Where the supply lead leaves a mini servo, this part keeps out dust and damp, stops the cores chafing and holds down the end of the circuit board.

In mm from the centre of the underside, y towards the lead:

- Case slot: 6 wide, from z 1.2 to 6.75, through an end wall from y 14.9 to 16.8. The bottom cover closes it at z 1.2.
- Below z 3.05 the case's inner room, round-ended and 13.4 wide, reaches y 15.6; the cover's lip fills its edge up to z 2.1. A seal groove runs 0.38 further out, up to z 1.85. Above z 3.05 the room is 12 wide, and its round end reaches y 14.9.
- Board: top at z 2.9, ending at y 15.2.
- Lead: a flat ribbon of three cores of 1.3, side by side and joined by thin webs, at z 4.75.
- Outside, up to 4 mm beyond the wall is free.

The lead is drawn through before soldering. Make 3,000 a year for use outdoors, near grease.

Sealing an open slot and three cores at once asks for rubber, and the grease nearby points to nitrile. Plain nitrile cracks in outdoor ozone where it is stretched, as it is round the cores, so the compound must be a nitrile/PVC blend, which withstands both. It is compression-moulded, with a core pin for the lead's passage.

The body is 0.4 mm oversize on each side of the slot, so slot and cover squeeze it all round. Flanges 7.6 mm wide and 0.9 thick lie inside and outside the wall and keep it from being pulled through. The inner one follows the room's round end, and its sole sits 0.2 mm below the board's top, so it presses the board down. The underside is cut away for the cover's lip and the seal.

The passage is three 1.1 mm holes joined by 0.4 mm slits, which grip the 1.3 mm cores and the webs between them. A nose 1.6 mm long supports the lead where it bends, so the whole part ends 2.5 mm beyond the wall.

The model, in build123d:

```python
"""Grommet."""

from build123d import *

LENGTH = 33.6
COVER_Z = 1.2
ROOM_W = 13.4
ROOM_L = 31.2
REBATE_W = 0.38
REBATE_H = 0.65
MOTOR_L = 12.8
MOTOR_Z = 16
WALL = 0.7
PAD_T = 0.3
BOARD_T = 0.8
BOARD_GRIP = 0.2
BOARD_Z = MOTOR_Z - MOTOR_L - PAD_T - BOARD_T
CORE_D, LEAD_Z = 1.3, 4.75
SLOT_W, SLOT_Z, FLANGE_W, FLANGE_T, NOSE_L, NOSE = 6, 6.75, 7.6, 0.9, 1.6, (5.7, 3.1)  # grommet
SQUEEZE, GROMMET_EDGE, GRIP_D, GRIP_WEB = 0.4, 0.6, 1.1, 0.4  # the grommet is squeezed so much from each side of its slot, and is this tight on the cores
UP = (Align.CENTER, Align.CENTER, Align.MIN)


def level(z):
    return Plane.XY.offset(z)


def room_plan(grow=0.0):
    """The case's round-ended inner room, grown or shrunk all round."""
    with BuildSketch() as plan:
        SlotOverall(ROOM_L + 2 * grow, ROOM_W + 2 * grow, rotation=90)
    return plan.sketch


def block(plan, z0, z1):
    """A plan as a solid between two heights."""
    with BuildPart() as part:
        with BuildSketch(level(z0)):
            add(plan)
        extrude(amount=z1 - z0, dir=(0, 0, 1))
    return part.part


def lead_plan():
    """The grommet's passage, tight on the three cores and the webs between them."""
    with BuildSketch() as plan:
        Rectangle(2 * CORE_D, GRIP_WEB)
        with GridLocations(CORE_D, 0, 3, 1):
            Circle(GRIP_D / 2)
    return plan.sketch


end, low, sole, top = LENGTH / 2, COVER_Z - SQUEEZE, BOARD_Z + BOARD_T - BOARD_GRIP, SLOT_Z + SQUEEZE
with BuildPart() as inner:
    add(block(room_plan(-WALL), sole, top))
    with Locations((0, end, sole)):
        Box(FLANGE_W, 2 * SLOT_W, top - sole, align=UP, mode=Mode.INTERSECT)
with BuildPart() as grommet:
    with Locations((0, end - SLOT_W / 2, low)):
        Box(SLOT_W + 2 * SQUEEZE, SLOT_W, top - low, align=UP)
    chamfer(grommet.edges().filter_by(Axis.Y).group_by(Axis.Z)[-1], GROMMET_EDGE)
    add(block(room_plan(REBATE_W), low, COVER_Z + REBATE_H), mode=Mode.SUBTRACT)
    add(block(room_plan(), low, sole), mode=Mode.SUBTRACT)
    add(inner.part)
    add(block(room_plan(-WALL - FLANGE_T), low, top), mode=Mode.SUBTRACT)
    with Locations((0, end + FLANGE_T / 2, low)):
        Box(FLANGE_W, FLANGE_T, top - low, align=UP)
    outlet = Plane((0, end + FLANGE_T, LEAD_Z), x_dir=(1, 0, 0), z_dir=(0, 1, 0))
    with BuildSketch(outlet):
        SlotOverall(*NOSE)
    extrude(amount=NOSE_L)
    with BuildSketch(outlet):
        add(lead_plan())
    extrude(amount=SLOT_W, both=True, mode=Mode.SUBTRACT)

result = grommet.part
```
